Cables rise through the middle of a robot's turning column and must be led, covered, to its rear.

Datum: the turning axis on the column's flat top; x forward, y left, angles from x.
- The loom leaves the axis toward (-45, -50) in a guide 41 mm wide; a tie on it reaches 43 mm up.
- A 30 mm hose and a 22 mm sleeve leave side by side, near (-155, -88), heading 243° and downward: behind x -118 the column's top slopes away at 45° from y -60, so that they pass under the link when it lies right back.
- A motor's leads drop in from above at (-115, 1). Another motor's leads leave beside the axis, heading 50°.
- M5 threads, 11 mm deep: (-83, -20), (-175, -28), (-100, -75).
- The first motor, 110 mm square, stands at (-62, 58), one side facing the axis. The arm's link sweeps past at y -102.
- Chips, mist, an occasional knock. 100 a year.

The hood is a thin shell with a bent duct and three openings in different directions. A mould would need no slides, as the side openings run down to the open underside, but 100 a year would not repay it. I print it in black PA12, with 3 mm walls against knocks.

The main body is round, 116 mm across and 36 mm high: the 30 mm hose, 2 mm of play, the roof and a little over. It passes the link by 8 mm. Beside the motor it has only 0.6 mm, which is tight for a print and needs checking on the first one. A duct 48 mm wide and high joins it to the axis, with 42 mm inside for the guide and 45 mm of height for the tie.

The rear mouth is 62 x 32 mm, for hose and sleeve side by side. A 50 x 22 mm slot in the roof and a 24 mm wide window by the axis serve the motors. The first motor's two leads, 9 and 4 mm thick, drop in 30 mm apart and slant toward the duct as they pass the roof, so from their middle the slot reaches 29 mm that way. Toward the rim it reaches only 21 mm, past the thick lead's 19.5 mm, and leaves 2.8 mm of rim; with 29 mm there too, it would run 2.3 mm out through the roof's edge. Left open round the leads, slot and window would let chips fall in and down the axis. I pack both with split blocks of closed-cell NBR foam, 15 mm thick and cut 2 mm over size, and tie each block to its leads so that it can't fall in itself. Three 16 mm pillars carry the screws down to the column, so tightening them does not bend the roof.

The part in CadQuery (millimetres):

```python
"""Cable hood."""

import math
import cadquery as cq

UP = (True, True, False)


def polar(radius, angle, at=(0, 0)):
    return at[0] + radius * math.cos(math.radians(angle)), at[1] + radius * math.sin(math.radians(angle))


CLEAR = {3: 3.4, 4: 4.5, 5: 5.5, 6: 6.6, 8: 9, 10: 11, 16: 17.5}
HOSE_D = 30
A1_MOTOR_ANGLE = 137
HOOD_AT, HOOD_D, HOOD_H, HOOD_WALL, HOOD_BEND, HOOD_DUCT, HOOD_EXIT = (-128, -36), 116, 36, 3, (-45, -50), 48, 243
HOOD_SCREWS = [polar(48, angle, HOOD_AT) for angle in (20, 170, 305)]
HOOD_OUTLET = (-115, 1)  # where the first motor's leads drop in
DUCT_H = 48


def duct_body(inset, height, a=(0, 0), b=HOOD_BEND):
    width = HOOD_DUCT - 2 * inset
    angle = math.degrees(math.atan2(b[1] - a[1], b[0] - a[0]))
    return (
        cq.Workplane("XY")
        .center((a[0] + b[0]) / 2, (a[1] + b[1]) / 2)
        .slot2D(math.dist(a, b) + width, width, angle)
        .extrude(height)
    )


def hood_body(inset):
    height = HOOD_H - inset
    return (
        cq.Workplane("XY")
        .center(*HOOD_AT)
        .circle(HOOD_D / 2 - inset)
        .extrude(height)
        .union(duct_body(inset + 0.5, height, HOOD_BEND, HOOD_AT))
        .union(duct_body(inset, DUCT_H - inset))
    )


def make_cable_hood():
    hood = hood_body(0).cut(hood_body(HOOD_WALL))
    hood = hood.union(cq.Workplane("XY").pushPoints(HOOD_SCREWS).circle(8).extrude(HOOD_H))
    hood = (
        hood.copyWorkplane(cq.Workplane("XY", origin=(0, 0, HOOD_H)))
        .pushPoints(HOOD_SCREWS)
        .cboreHole(CLEAR[5], 10, 6)
    )
    hose_exit = (
        cq.Workplane("XY")
        .box(30, 62, HOSE_D + 2, centered=UP)
        .translate((HOOD_D / 2 - 3, 0, 0))
        .rotate((0, 0, 0), (0, 0, 1), HOOD_EXIT)
        .translate((*HOOD_AT, 0))
    )
    window = (
        cq.Workplane("XY")
        .box(14, 24, HOSE_D + 2, centered=UP)
        .translate((HOOD_DUCT / 2 - 3, 0, 0))
        .rotate((0, 0, 0), (0, 0, 1), 50)
    )  # to the other motor
    outlet = (
        cq.Workplane("XY", origin=(0, 0, HOOD_H))
        .center(*polar(-4, A1_MOTOR_ANGLE, HOOD_OUTLET))  # off the rim, and the way the leads slant
        .slot2D(50, 22, A1_MOTOR_ANGLE)  # packed with foam round the leads, like the window
        .extrude(-HOOD_WALL)
    )
    return hood.cut(hose_exit).cut(window).cut(outlet)


result = make_cable_hood()
```
